In the gear train of a small steering servo, this part takes the drive from the motor and passes it on more slowly, turning at about 2,400 rpm on a fixed 1.2 mm steel pin and carrying 5 mN m when stalled on 6 V. Heights are from its underside, which runs 0.02 mm above a 3 mm boss: a 9-tooth pinion (module 0.2, 25 degrees, shift +0.35) drives it from 5.6 mm away, spanning -0.12 to 1.58 mm, and on the opposite side it drives a 23-tooth wheel (module 0.4, 27.5 degrees, shift -0.35) 6.0 mm away, between 1.25 and 2.25 mm. The well round it is 10.2 mm across, the next gear on the pin starts at 2.5 mm, and 200,000 a year will run in grease and damp air.

Both tooth counts follow from the centres: 2 × 5.6/0.2 − 9 = 47 for the wheel, and 2 × 6.0/0.4 − 23 = 7 for the pinion above it. Wheel and pinion are moulded together in acetal, so no joint has to carry the torque, and acetal holds its size in the damp.

The wheel is 9.7 mm over its tips, 0.25 mm clear of the well all round. A 1 mm face is enough for a tooth load of 5/4.7 = 1.1 N. The small pinion carries more, 5/1.4 = 3.6 N, and runs up to 2.48 mm, so it covers the driven wheel fully and stops 0.02 mm under the next gear.

The bore is 1.23 mm for 0.03 mm of play. It leaves a rim of only 0.43 mm under the pinion's teeth, which the steel pin backs up. A 0.4 mm deep dimple in the underside sinks the gate's stub, so it cannot rub.

The model, in CadQuery:

```python
"""Gear 1."""

import math
import cadquery as cq

BOTTOM_H = 6
MIDDLE_H = 10.4
LEAD_IN = 0.3
WELL_DEPTH = 0.5
SEAM_Z = BOTTOM_H + MIDDLE_H
WELL_Z = SEAM_Z - WELL_DEPTH
STAGES = [(0.2, 9, 47, 1, 25, 0.06), (0.4, 7, 23, 1, 27.5, 0.04), (0.4, 7, 23, 2, 27.5, 0.04), (0.4, 7, 23, 4.2, 27.5, 0.04)]
SHIFT = 0.35  # plus on pinions, minus on wheels
PINION_ADDENDUM, WHEEL_ADDENDUM = 0.85, 1.1  # in modules: the pinions' tips keep a land, and the wheels' make up the overlap
ROOT_CLEARANCE, ROOT_ROUND = 0.06, 0.08  # under the mate's tip; height of the round in a pinion's root
FACES = [stage[3] for stage in STAGES]
PIN_D = 1.2
POT_SHAFT_D = 1.5  # carries gear 2 and the foot of the output gear: 230 MPa at the most, stalled on 6 V
RUNNING_PLAY = 0.03
GEAR_BORES = [shaft + RUNNING_PLAY for shaft in (PIN_D, POT_SHAFT_D, PIN_D)]
THRUST_BOSS_H = 0.1
THRUST_GAP = 0.02  # grease between the gears of a stack, and under it
WHEEL_GAP = 0.25
DIMPLE_D, DIMPLE_DEPTH, DIMPLE_X = 1.4, 0.4, (2.6, 3.2, 2.6)  # sinks the gate's stub under gears 1, 2 and 3
GEAR_1_Z = WELL_Z + THRUST_BOSS_H + THRUST_GAP
GEAR_2_Z = GEAR_1_Z + FACES[0] + WHEEL_GAP
GEAR_3_Z = GEAR_2_Z + FACES[1] + WHEEL_GAP


def polar(radius, degrees):
    return radius * math.cos(math.radians(degrees)), radius * math.sin(math.radians(degrees))


def tooth_outline(stage, count, shift, addendum, mate_addendum, first):
    """Involute teeth with round roots; the first tooth points at the angle first."""
    module, *_, pressure_angle, backlash = STAGES[stage]
    alpha = math.radians(pressure_angle)
    pitch_r = module * count / 2
    base_r, tip_r = pitch_r * math.cos(alpha), pitch_r + module * (shift + addendum)
    foot_r = pitch_r + module * (shift - mate_addendum)
    root_r = foot_r - ROOT_CLEARANCE
    thickness = module * (math.pi / 2 + 2 * shift * math.tan(alpha)) - backlash / 2

    def half_angle(r):
        roll = math.acos(min(base_r / r, 1))
        return math.degrees(thickness / 2 / pitch_r + math.tan(alpha) - alpha - math.tan(roll) + roll)

    start_r = max(base_r, foot_r)
    radii = [start_r + (tip_r - start_r) * (k / 4) ** 1.5 for k in range(5)]
    step, foot, round_r = 360 / count, half_angle(start_r), min(start_r, root_r + ROOT_ROUND)
    outline = cq.Workplane("XY").moveTo(*polar(round_r, first - foot))
    for k in range(count):
        middle = first + k * step
        if round_r < start_r:
            outline = outline.lineTo(*polar(start_r, middle - foot))
        outline = (
            outline.spline([polar(r, middle - half_angle(r)) for r in radii[1:]], includeCurrent=True)
            .threePointArc(polar(tip_r, middle), polar(tip_r, middle + half_angle(tip_r)))
            .spline([polar(r, middle + half_angle(r)) for r in radii[-2::-1]], includeCurrent=True)
        )
        if round_r < start_r:
            outline = outline.lineTo(*polar(round_r, middle + foot))
        outline = outline.threePointArc(polar(root_r, middle + step / 2), polar(round_r, middle + step - foot))
    return outline.close()


def pinion_outline(stage, toward):
    """A tooth points toward the mating wheel."""
    return tooth_outline(stage, STAGES[stage][1], SHIFT, PINION_ADDENDUM, WHEEL_ADDENDUM, toward)


def wheel_outline(stage, toward):
    """A gap points toward the mating pinion."""
    count = STAGES[stage][2]
    return tooth_outline(stage, count, -SHIFT, WHEEL_ADDENDUM, PINION_ADDENDUM, toward + 180 / count)


stage = 0
wheel_toward = 0
pinion_toward = 180
height = GEAR_3_Z - THRUST_GAP - GEAR_1_Z

bore_r = GEAR_BORES[stage] / 2
bore = (
    cq.Workplane("XZ")
    .polyline([(0, 0), (bore_r + LEAD_IN / 2, 0), (bore_r, LEAD_IN), (bore_r, height), (0, height)])
    .close()
    .revolve(360, (0, 0), (0, 1))
)
dimple = (
    cq.Workplane("XZ", origin=(DIMPLE_X[stage], 0, 0))
    .polyline([(0, 0), (DIMPLE_D / 2, 0), ((DIMPLE_D - DIMPLE_DEPTH) / 2, DIMPLE_DEPTH), (0, DIMPLE_DEPTH)])
    .close()
    .revolve(360, (0, 0), (0, 1))
)
result = (
    wheel_outline(stage, wheel_toward)
    .extrude(FACES[stage])
    .union(pinion_outline(stage + 1, pinion_toward).extrude(height))
    .cut(bore)
    .cut(dimple)
)
```
